- Closes the front of a control box round its mouth and carries the rim on which the hinged door's foam seal presses.
- Datum: the left wall's inner face, the top edge of the fixed lower front panel, and that panel's inner face.
- The right wall's inner face is at 470.2 mm, the underside of the top sheet 522.1 mm up.
- Walls and top end in a plane 23.1 mm behind the panel's inner face. The shut door's edge comes to 2 mm before that plane.
- The rim is 454 mm wide and 502 mm high outside. It starts 8.1 mm from the left wall and 12 mm up, and passes through this part.
- The gap between the lower panel and that plane must be closed too.
- Load: the seal's push, under 100 N all round.
- Coolant splashes outside, electronics inside; 300 a year.

One sheet does both jobs. The upright face fills the box from wall to wall and up to the top sheet, and a single fold at its foot runs 23 mm forward to close the gap behind the lower panel. Coolant that runs down the door then finds no way in there.

The window is cut to the rim's outside, 454 x 502 mm, so the rim locates itself for welding. This leaves borders of only 8 mm at the sides and top. Four separate strips would need a joint at each corner, while a window cut by laser in one piece keeps its size and squareness.

The borders are limp until they are welded to walls and top, but after that the seal's push is spread over almost 2 m of edge. Sheet of 1.9 mm DC01 is enough. It is powder coated after welding.

The model, in OpenSCAD:

```openscad
// Box frame. Welded into the box's mouth; its foot closes the gap behind the lower front panel.
// x runs to the right, y to the rear, z up; the brief's datum lies at x = 1.9, y = -241.1, z = 1046.

$fn = 96;
eps = 0.01;

T = 1.9;
BOX_WIDTH = 474;
BOX_FRONT = -243;
BOX_Z = [892, 1570];
BOX_SEAM_Y = -219;
BOX_SEAM_Z = 1047;
BOX_MOUTH = [[10, BOX_WIDTH - 10], [BOX_SEAM_Z + 11, BOX_Z[1] - 10]];

face = BOX_SEAM_Y + 1;
foot = BOX_SEAM_Z - 1;

function arc(centre, radius, from, to, steps = $fn / 4) =
    [for (i = [0 : steps])
        let (a = from + (to - from) * i / steps)
        centre + radius * [cos(a), sin(a)]];

// A box between limits.
module block(x, y, z) {
    translate([x[0], y[0], z[0]])
        cube([x[1] - x[0], y[1] - y[0], z[1] - z[0]]);
}

// Foot and face in y, z: one sheet, bent with an inside radius of T.
module section() {
    bend = [face - T, foot + T];
    top = BOX_Z[1] - T;
    polygon(concat(
        [[BOX_FRONT + T, foot - T]],
        arc(bend, 2 * T, -90, 0),
        [[face + T, top], [face, top]],
        arc(bend, T, 0, -90),
        [[BOX_FRONT + T, foot]]
    ));
}

difference() {
    translate([T, 0, 0])
        rotate([90, 0, 90])
            linear_extrude(BOX_WIDTH - 2 * T)
                section();
    block(BOX_MOUTH[0], [face - eps, face + T + eps], BOX_MOUTH[1]);
}
```
